At a robot's elbow, a belt case needs closing against dust and splashes, IP54. A hollow sleeve turns in the middle of the opening.

- Datum: the sleeve's axis on the case's open face; y to the far side, z up.
- Case outline: an arc of R80 about the datum and R14 about (−142, ±36), joined by tangents. Its rim is 12 mm wide, with a 0.8 mm seal on it.
- M4 threads: on Ø147 at 0, 55, 110, 250 and 305°, and at (−148, ±34).
- Sleeve: Ø51.6, turns ±190° and ends 5 mm outside the case. A rubber V-ring on it runs against the inside of this part, with a lip of Ø62.
- A cable guide with an M5 thread in its stem stands outside at (52, 0) and steadies five thin leads.
- 300 robots a year, one each.

Everything here lies in one plane, so the cover is a flat plate. It is laser cut from 3 mm 5052-H32 aluminium and powder coated, with no tool to pay for.

The outline follows the case, 236 mm long and 160 mm high, so that it covers the whole rim and seal. Seven 4.5 mm holes match the threads.

The centre hole is Ø54. It clears the turning sleeve by 1.2 mm all round and leaves a 4 mm track under the V-ring's lip, so the plate itself is the sealing face. At 3 mm the plate and its seal take up 3.8 mm, and the sleeve still stands 1.2 mm proud; leads leaving it do not rub on the edge of the hole.

A 5.5 mm hole at (52, 0) takes the guide's screw from inside. The plate is thick enough to carry the guide, which feels only the pull of the thin leads.

The part in OpenSCAD (millimetres):

```openscad
// Belt cover. x and y here are the brief's y and z; z = 0 is the plate's outer face, 3.8 mm outside the case's open face, and z runs into the case.

$fn = 256;
eps = 0.01;

LID = 3;
CLEARANCE = [[3, 3.4], [4, 4.5], [5, 5.5], [6, 6.6], [8, 9], [10, 11]];

function polar(radius, angle) = [radius * cos(angle), radius * sin(angle)];

function circle_of(diameter, angles) = [for (a = angles) polar(diameter / 2, a)];

BARREL = 78;
CASE_END = 156;
CASE_HIGH = 100;
BELT_CASE = [[0, 0, BARREL + 2], [14 - CASE_END, CASE_HIGH / 2 - 14, 14], [14 - CASE_END, 14 - CASE_HIGH / 2, 14]];
BELT_COVER_SCREWS = concat(circle_of(2 * BARREL - 9, [0, 55, 110, 250, 305]), [[8 - CASE_END, 34], [8 - CASE_END, -34]]);
J4_SLEEVE = 52;
GUIDE_Y = 52;

// The face inside an outline.
module outline(arcs) {
    hull()
        for (a = arcs)
            translate([a[0], a[1]])
                circle(r = a[2]);
}

// Round holes through the plate.
module pierce(diameter, points) {
    for (p = points)
        translate([p[0], p[1], -eps])
            cylinder(d = diameter, h = LID + 2 * eps);
}

difference() {
    linear_extrude(height = LID)
        outline(BELT_CASE);
    pierce(J4_SLEEVE + 2, [[0, 0]]);
    pierce(lookup(4, CLEARANCE), BELT_COVER_SCREWS);
    pierce(lookup(5, CLEARANCE), [[GUIDE_Y, 0]]);
}
```
